A machine cell needs a wall between its dry space under the deck and an open niche at its front corner; 100 a year. Measure from the rear inner corner on the floor plate: x right, y forward, z up. The wall runs 409 in x to a post, whose closing plate is set back to x 414, and 546 in y along a leg, and meets the deck at z 594. Two nut heads, 9.9 across and 0.6 proud, stand on the leg at y 532, z 82 and 482. From the niche one must reach a filter fan (122 square body, screws 140 by 110), an air unit (two screws 66 apart) and two M10 grease nipples; two 18 mm cables, an earth lead and small air and signal lines also pass. Fan and air unit weigh about 0.6 kg each, and coolant may splash.

Two faces at a right angle need only one bend, so I cut the wall from 2 mm mild steel on the laser and fold it once. It is welded to floor plate and frame and coated with them. With under 1.5 kg hung on it, 2 mm is enough.

A wall that ended at the post, at x 409, would stop 5 short of the post's plate, and coolant could splash into the dry space through that slot, over the full height of 594. So the rear face runs 4 further, to x 413, and the last 1 mm is closed with a bead of oil-proof sealant after coating.

Two 11 mm holes in the side let the nut heads through, so the sheet lies flat on the leg. The fan's 124 square opening sits low, at x 239, z 122. The air unit is at x 89, z 382, and the nipples are near the top at z 502, where a grease gun reaches them. All leads share one 70 mm hole at x 259, z 302. An open grommet would guard them from its edge but leave most of the hole open to coolant, so I chose a split cable entry, which is closed once the leads are through and seals round each of them. The small fixing holes are 6.1, for M4 rivet nuts, because a thread in 2 mm sheet would hold poorly.

CAD program (build123d, mm):

```python
"""Niche wall, drawn in the cell's coordinates: the brief's corner lies at x 1241, y 552, z 178, and y runs to the rear here."""

import math
from functools import cache
from build123d import *

SHEET = 2
FAN_CUT = 124
FAN_PITCH = (140, 110)
DUCT_D = 70  # for a split cable entry that seals round each lead
SILL = 80
SILL_Z = 90
FLOOR_T = 8
FLOOR_Z = SILL_Z + SILL + FLOOR_T
MIDDLE_SILL_Y = 550
NICHE_DUCT, AIR_UNIT_AT, NICHE_FAN_AT, GREASE_NIPPLES = (1500, 480), (1330, 560), (1480, 300), [(1400, 680), (1440, 680)]
DECK_Z = 775
DECK_T = 3
FRONT_X = 1245
FRONT_SCREWS = [(20, 260), (20, 660)]
POST_X = 1650
KICK_INSET, SEAL_GAP = 5, 1  # the post's closing plate is set back; a bead of sealant closes the gap to it
RIVET_NUT = {4: (6.1, 6.9, 0.5, 10.5, 4.5), 5: (7, 7.9, 0.6, 12.5, 5.5), 6: (9, 9.9, 0.6, 14.5, 6.5), 8: (11, 16, 1.5, 20.5, 8)}  # hole, head, its height, length, thread
WAYS = {"+X": (1, 0, 0), "-X": (-1, 0, 0), "+Y": (0, 1, 0), "-Y": (0, -1, 0), "+Z": (0, 0, 1), "-Z": (0, 0, -1)}


def rectangle(width, height, centre=(0, 0)):
    return [(centre[0] + u * width / 2, centre[1] + v * height / 2) for u, v in ((1, 1), (-1, 1), (-1, -1), (1, -1))]


def point(way, level, uv):
    """A point on the plane square to way; uv are the other two coordinates, in the order x, y, z."""
    k = "XYZ".index(way[1])
    return Vector(*uv[:k], level, *uv[k:2])


def seat(way, level, uv=(0, 0)):
    """The place of a screw, bearing or motor on a face that looks along way."""
    return Plane(point(way, level, uv), (0, 1, 0) if way[1] == "X" else (1, 0, 0), WAYS[way]).location


def seats(way, level, points):
    return [seat(way, level, uv) for uv in points]


def fan_screws(centre=(0, 0)):
    return rectangle(*FAN_PITCH, centre)


def path(points, way, level, closed):
    """Edges through (u, v) or (u, v, corner radius) points."""
    spots, corners = [point(way, level, p) for p in points], []
    for k, p in enumerate(points):
        here = spots[k]
        if len(p) < 3 or not p[2]:
            corners.append([here])
            continue
        back, on = (spots[k - 1] - here).normalized(), (spots[(k + 1) % len(spots)] - here).normalized()
        half = math.radians(back.get_angle(on)) / 2
        leg, middle = p[2] / math.tan(half), p[2] / math.sin(half) - p[2]
        corners.append([here + back * leg, here + (back + on).normalized() * middle, here + on * leg])
    edges = []
    for corner, after in zip(corners, corners[1:] + [corners[0] if closed else None]):
        if len(corner) == 3:
            edges.append(Edge.make_three_point_arc(*corner))
        if after and (corner[-1] - after[0]).length > 1e-6:
            edges.append(Edge.make_line(corner[-1], after[0]))
    return edges


def facing(edges, way):
    face = Face(Wire(edges))
    return face if face.normal_at().dot(Vector(WAYS[way])) > 0 else -face


def outline(points, way="+Z", level=0):
    """A sketch that looks along way, through points that may carry a corner radius."""
    return facing(path(points, way, level, True), way)


def rounded(points, radius):
    return [(*p[:2], radius) for p in points]


def inset(points, by, closed=True):
    """The same corners moved to the left by so much; their radii follow."""
    spots, moved = [Vector(*p[:2]) for p in points], []
    for k, p in enumerate(points):
        back = (spots[k] - spots[k - 1]).normalized() if closed or k else None
        on = (spots[(k + 1) % len(spots)] - spots[k]).normalized() if closed or k < len(spots) - 1 else back
        back = back or on
        a, b = Vector(-back.Y, back.X), Vector(-on.Y, on.X)
        new = spots[k] + (a + b) * (by / (1 + a.dot(b)))
        moved.append((new.X, new.Y, p[2] - math.copysign(1, back.cross(on).Z) * by if len(p) > 2 and p[2] else 0))
    return moved


def folded(points, way, level, thickness=SHEET):
    """The section of a bent sheet that lies to the left of points; each bend's inner radius is one thickness."""
    spots = [Vector(*p) for p in points]
    bends = [(b.X, b.Y, thickness * (2 if (b - a).cross(c - b).Z > 0 else 1)) for a, b, c in zip(spots, spots[1:], spots[2:])]
    skin = [points[0], *bends, points[-1]]
    return outline(skin + inset(skin, thickness, closed=False)[::-1], way, level)


def drilled(d, depth):
    Hole(d / 2, depth)


NICHE_X = FRONT_X - 2 * SHEET
AIR_UNIT_SCREWS = [(AIR_UNIT_AT[0] + u, AIR_UNIT_AT[1]) for u in (-33, 33)]


@cache
def make_niche_wall():
    with BuildPart() as wall:
        extrude(folded([(POST_X + KICK_INSET - SEAL_GAP, MIDDLE_SILL_Y + SHEET), (NICHE_X, MIDDLE_SILL_Y + SHEET), (NICHE_X, 2 * DECK_T)], "+Z", FLOOR_Z), DECK_Z - DECK_T - FLOOR_Z)
        with Locations(seats("+X", NICHE_X + SHEET, FRONT_SCREWS)):
            drilled(RIVET_NUT[6][1] + 1.1, SHEET)
        for points, d in (([NICHE_DUCT], DUCT_D), (AIR_UNIT_SCREWS + fan_screws(NICHE_FAN_AT), RIVET_NUT[4][0]), (GREASE_NIPPLES, 10.5)):
            with Locations(seats("-Y", MIDDLE_SILL_Y, points)):
                drilled(d, SHEET)
        extrude(outline(rounded(rectangle(FAN_CUT, FAN_CUT, NICHE_FAN_AT), 1), "+Y", MIDDLE_SILL_Y), SHEET, mode=Mode.SUBTRACT)
    return wall.part


result = make_niche_wall()
```
